Four rubber posts carry a mower's cover, and each needs a part that holds its foot down on the flat lid, outdoors, even when someone lifts the 8 kg mower by the cover and pulls the two rear posts, which take the most, with 26 N each. Measured from the lid's face on the post's axis, the foot is a flange 22 mm across and 3 mm thick, the stalk above it starts 16 mm across and tapers, and a 14 mm ball at the top is already in place when this part goes on; the lid has two 2.3 mm pilot holes, 7.7 mm deep, 17 mm to either side of the axis. Yearly need: 200,000.

The part has to pass over the ball and still catch the flange. A 16.8 mm bore does both: it clears the 14 mm ball and the 16 mm stalk, and covers a ring 2.6 mm wide on the rubber.

The pocket under that ring is 23 mm across and 2.6 mm deep. The 3 mm flange is therefore squeezed by 0.4 mm, or 13%, once the clamp sits on the lid, and the screws can't crush it further.

Two ears, 2.5 mm thick, take 2.9 mm screws at 17 mm from the axis. Each screw carries only 13 N of the pull, so plastic is enough. I mould it in ASA, which stands the weather, parted at its foot with a slight draft on the ring.

The part in FreeCAD (millimetres):

```python
"""Post clamp. It goes over the ball and squeezes the post's flange by 13%."""

import math
import FreeCAD as App
import Part
from FreeCAD import Vector


def tan(degrees):
    return math.tan(math.radians(degrees))


SIDES = (-1, 1)
SMALL_CLEAR = 3.2
POST_FLANGE = (22, 3)
POST_CLAMP_T, POST_SCREW_R = 2.5, 17


def outline(x0, x1, y0, y1, r, z):
    """A rectangle at height z, with rounded corners."""
    corners = [(x1 - r, y0 + r, -90), (x1 - r, y1 - r, 0), (x0 + r, y1 - r, 90), (x0 + r, y0 + r, 180)]
    arcs = []
    for x, y, start in corners:
        angles = [math.radians(start + a) for a in (0, 45, 90)]
        arcs.append([Vector(x + r * math.cos(a), y + r * math.sin(a), z) for a in angles])
    edges = []
    for i, points in enumerate(arcs):
        edges.append(Part.Arc(*points).toShape())
        edges.append(Part.LineSegment(points[2], arcs[(i + 1) % 4][0]).toShape())
    return Part.Wire(edges)


def section(points):
    """The half section (r, z) of a round piece."""
    return Part.Face(Part.makePolygon([Vector(x, 0, z) for x, z in points + points[:1]]))


def pad(x0, x1, y0, y1, r, z0, z1, draft=1):
    """A block with round corners, of that size at z0, that narrows toward z1."""
    rims = [(z0, 0), (z1, abs(z1 - z0) * tan(draft))]
    return Part.makeLoft([outline(x0 + i, x1 - i, y0 + i, y1 - i, r - i, z) for z, i in rims], True, True)


POST_SEAT = POST_FLANGE[1] - 0.4

r, top = POST_FLANGE[0] / 2 + 0.5, POST_SEAT + POST_CLAMP_T
clamp = Part.makeCone(r + 2.2, r + 2.2 - top * tan(1), top)
clamp = clamp.fuse(pad(-POST_SCREW_R - 4, POST_SCREW_R + 4, -4, 4, 3, 0, POST_CLAMP_T)).removeSplitter()

bore = section([(0, 0), (r, 0), (r - 0.05, POST_SEAT), (8.4, POST_SEAT), (8.5, top), (0, top)])
clamp = clamp.cut(bore.revolve(Vector(0, 0, 0), Vector(0, 0, 1), 360))

for s in SIDES:
    clamp = clamp.cut(Part.makeCylinder(SMALL_CLEAR / 2, POST_CLAMP_T, Vector(s * POST_SCREW_R, 0, 0)))

result = clamp.removeSplitter()
Part.show(result)
```
